- Carries an upright servomotor on a cast pedestal that is too small for the motor's screws. The motor's pinion drives a gear below, so motor and pedestal must share one axis.
- Datum: the pedestal's top, on that axis. The top is Ø128, with a Ø80 H7 bore 6.4 deep and six M8 threads on Ø98.
- A 3 mm O-ring lies at the bottom of that bore.
- Motor: 178 square, pilot Ø114.3 × 5, four M12 screws on Ø200, 23 kg.
- A shaft seal 50 × 72 × 8 must sit between the motor and the gear room, round a Ø50 land.
- The brake can jerk it with 72 N m.
- Motor face at most 30 mm above the pedestal.
- 300 a year.

The motor's screws stand 100 mm from the axis, and the pedestal ends at 64. So a 180 mm square plate overhangs the pedestal and takes them in threads of its own. It is mild steel, milled from sawn plate.

The thickness adds up from the top: 6 mm for the motor's pilot, 8.5 for the seal and 11.5 of floor, 26 mm in all. The M12 threads run through all of it. The six M8 heads are sunk into the floor of the pilot's recess, where the motor covers them.

Below, a Ø79.96 spigot enters the pedestal by 4 mm. It leaves 2.4 mm for the 3 mm O-ring, which is squeezed by a fifth. The spigot is cut from the motor's pilot as datum, so the pinion runs true to the gear. A Ø56 hole clears the Ø50 land.

The part in CadQuery (millimetres):

```python
"""Motor plate."""

import cadquery as cq

LEAD_IN = 0.5
SLIP = 0.04
CLEAR = {3: 3.4, 4: 4.5, 5: 5.5, 6: 6.6, 8: 9, 10: 11, 12: 13.5, 16: 17.5}

MOTOR_PILOT, MOTOR_PCD, MOTOR_SCREW = (114.3, 5), 200, 12  # frame 180, 4.4 kW
MOTOR_PLATE = (180, 26)
SEAL_50 = (50, 72, 8)
SHAFT_HOLE = 56
PLATE_PCD, PLATE_SPIGOT = 98, (80, 4)  # motor plate on the pedestal

side, top = MOTOR_PLATE
pilot_floor = top - MOTOR_PILOT[1] - 1
seal_floor = pilot_floor - SEAL_50[2] - 0.5

plate = cq.Workplane("XY").rect(side, side).extrude(top).edges("|Z").fillet(16)

spigot = (
    cq.Workplane("XY")
    .circle((PLATE_SPIGOT[0] - SLIP) / 2)
    .extrude(-PLATE_SPIGOT[1])
    .faces("<Z")
    .edges()
    .chamfer(LEAD_IN)
)

# Pilot, seal seat and shaft hole
pilot_r, seal_r, shaft_r = MOTOR_PILOT[0] / 2, SEAL_50[1] / 2, SHAFT_HOLE / 2
bore = (
    cq.Workplane("XZ")
    .polyline([
        (0, top),
        (pilot_r + LEAD_IN, top),
        (pilot_r, top - LEAD_IN),
        (pilot_r, pilot_floor),
        (seal_r + LEAD_IN, pilot_floor),
        (seal_r, pilot_floor - LEAD_IN),
        (seal_r, seal_floor),
        (shaft_r, seal_floor),
        (shaft_r, -PLATE_SPIGOT[1]),
        (0, -PLATE_SPIGOT[1]),
    ])
    .close()
    .revolve(360, (0, 0, 0), (0, 1, 0))
)

plate = plate.union(spigot).cut(bore)

# motor screws
plate = (
    plate.copyWorkplane(cq.Workplane("XY", origin=(0, 0, top)))
    .polarArray(MOTOR_PCD / 2, 45, 360, 4)
    .hole(MOTOR_SCREW)
)

# pedestal screws, with their heads below the pilot floor
plate = (
    plate.copyWorkplane(cq.Workplane("XY", origin=(0, 0, pilot_floor)))
    .polarArray(PLATE_PCD / 2, 0, 360, 6)
    .cboreHole(CLEAR[8], 14, 8.5)
)

result = plate
```
